- A status light on the front left top corner of a robot's cover: it must glow evenly and be seen from the front, the side and above.
- Datum: the vertical axis of the cover's rounded corner, at the height of its top face. The outer wall there has a radius of 69.5 mm and leans in 1.5 degrees. From 5.6 degrees ahead of straight sideways it runs on rearward as the cover's side, bowed to a radius of 1504.5 mm.
- The seat is cut through wall and roof: 9 mm down the wall, 7.3 mm in over the top, from 61 degrees ahead of straight sideways to 7 degrees behind it. Its ends lean 3.5 degrees, wider at the top.
- LEDs sit on a board 12 mm below the datum. It spans 48 degrees, centred under the seat.
- Indoors; knocks from passing trolleys. 2,000 a year.

To be seen from above as well as from the side, the light has to turn the edge, so I give the lens an L-shaped section: a curved outer wall and a top flange reaching 7 mm inward. Polycarbonate stands the knocks, and a diffusing cyan grade spreads the LEDs' light into one band.

Both legs are about 2.4 mm thick, so the brightness is alike in both directions. The hollow is open below, which leaves some 10 mm between board and flange for the light to spread. Lengthwise that isn't enough: a board of 48 degrees stops some 10 mm short of each end of the lens, so the ends get under a tenth of the direct light that reaches the middle, and the glow isn't even. So I ask the board's designer to run it on by 10 degrees at each end, as a strip 8 mm wide along its outer edge, with the LEDs twice as close over the last 5 mm. Evenly spaced, they would give the lens's ends half the middle's direct light. Some 55% of that half comes from the last 5 mm, so doubling the LEDs there brings it to 0.5 x 1.55 = 0.78 of the middle's, a difference that the eye hardly sees in a diffused band. The lens suits the longer board: its hollow runs through to both ends. The outer edge is rounded by 1.5 mm, the inner corner by 0.6.

The lens stands 0.4 mm proud of the cover, so a small error in either moulding doesn't leave it sunk. Its ends follow the seat's lean, so it drops in from above and centres itself, and it is glued along its edges.

The part in CadQuery (millimetres):

```python
"""Left lens. The front is toward -y and the left toward +x; the origin lies on the floor between the robot's drive wheels, so the brief's datum is at (123, -139, 192)."""

import math
import cadquery as cq

CORNER_X, CORNER_Y, CORNER_R, BOW = 123, 139, 65, 1500
SIDE_ARC, END_ARC = (math.degrees(math.asin(v / (BOW - CORNER_R))) for v in (CORNER_Y, CORNER_X))
SHELL_LOW = 25
SHELL_TOP = 192
SHELL_OUT = 9
TOP_OUT = 4.5
LEAN = (SHELL_OUT - TOP_OUT) / (SHELL_TOP - SHELL_LOW)
SHUT_ANGLE = 3.5  # the lean of edges along which a mould's halves shut on each other
PANEL_T = 2.5
INSIDE_R = PANEL_T / 2  # in the corners between moulded walls
LENS_LOW, LENS_DEPTH, LENS_ENDS = 183, 7, (-61, 7)  # its ends in degrees about the corner's centre


def rim(angle, out=0):
    """The point of the plan whose outward normal has that angle."""
    c, s, reach = math.cos(math.radians(angle)), math.sin(math.radians(angle)), BOW - CORNER_R
    x, y, r = CORNER_X, CORNER_Y, CORNER_R
    if abs(s) * reach < CORNER_Y:
        x, y, r = CORNER_X - reach * math.cos(math.radians(SIDE_ARC)), 0, BOW
    elif abs(c) * reach < CORNER_X:
        x, y, r = 0, CORNER_Y - reach * math.cos(math.radians(END_ARC)), BOW
    return x * math.copysign(1, c) + (r + out) * c, y * math.copysign(1, s) + (r + out) * s


ARC_ENDS = [turn + a for turn in (0, 180) for a in (-SIDE_ARC, SIDE_ARC, 90 - END_ARC, 90 + END_ARC)] + [360 - SIDE_ARC]


def plan(z, out):
    sketch = cq.Workplane("XY", origin=(0, 0, z)).moveTo(*rim(ARC_ENDS[0], out))
    for a, b in zip(ARC_ENDS, ARC_ENDS[1:]):
        sketch = sketch.threePointArc(rim((a + b) / 2, out), rim(b, out))
    return sketch.close().val()


def wall_out(z):
    return SHELL_OUT - LEAN * (z - SHELL_LOW)


def hull(lift, low, high, top_lift=None):
    """The body whose sides lie lift outside the shell's leaning wall."""
    top_lift = lift if top_lift is None else top_lift
    body = cq.Solid.makeLoft([plan(low, wall_out(low) + lift), plan(high, wall_out(high) + top_lift)], True)
    return cq.Workplane(obj=body)


def lens_wedge():
    """Bounds a corner light at the two ends; it widens upward."""
    turns = (LENS_ENDS[0], sum(LENS_ENDS) / 2, LENS_ENDS[1])
    rays = [(r, math.radians(a)) for r, order in ((120, turns), (40, turns[::-1])) for a in order]
    fan = [(CORNER_X + r * math.cos(a), r * math.sin(a) - CORNER_Y) for r, a in rays]
    return (
        cq.Workplane("XY", origin=(0, 0, LENS_LOW))
        .polyline(fan)
        .close()
        .extrude(SHELL_TOP + 3 - LENS_LOW, taper=-SHUT_ANGLE)
    )


def lens_body():
    return (
        hull(0.4, LENS_LOW, SHELL_TOP + 0.4)
        .faces(">Z")
        .edges()
        .fillet(1.5)
        .intersect(lens_wedge())
        .cut(hull(-LENS_DEPTH - 0.6, LENS_LOW - 1, SHELL_TOP + 1, -LENS_DEPTH))
    )


def lens_hollow():
    return hull(-2, LENS_LOW - 1, SHELL_TOP - 2).faces(">Z").edges().fillet(INSIDE_R / 2)


result = lens_body().cut(lens_hollow())
```
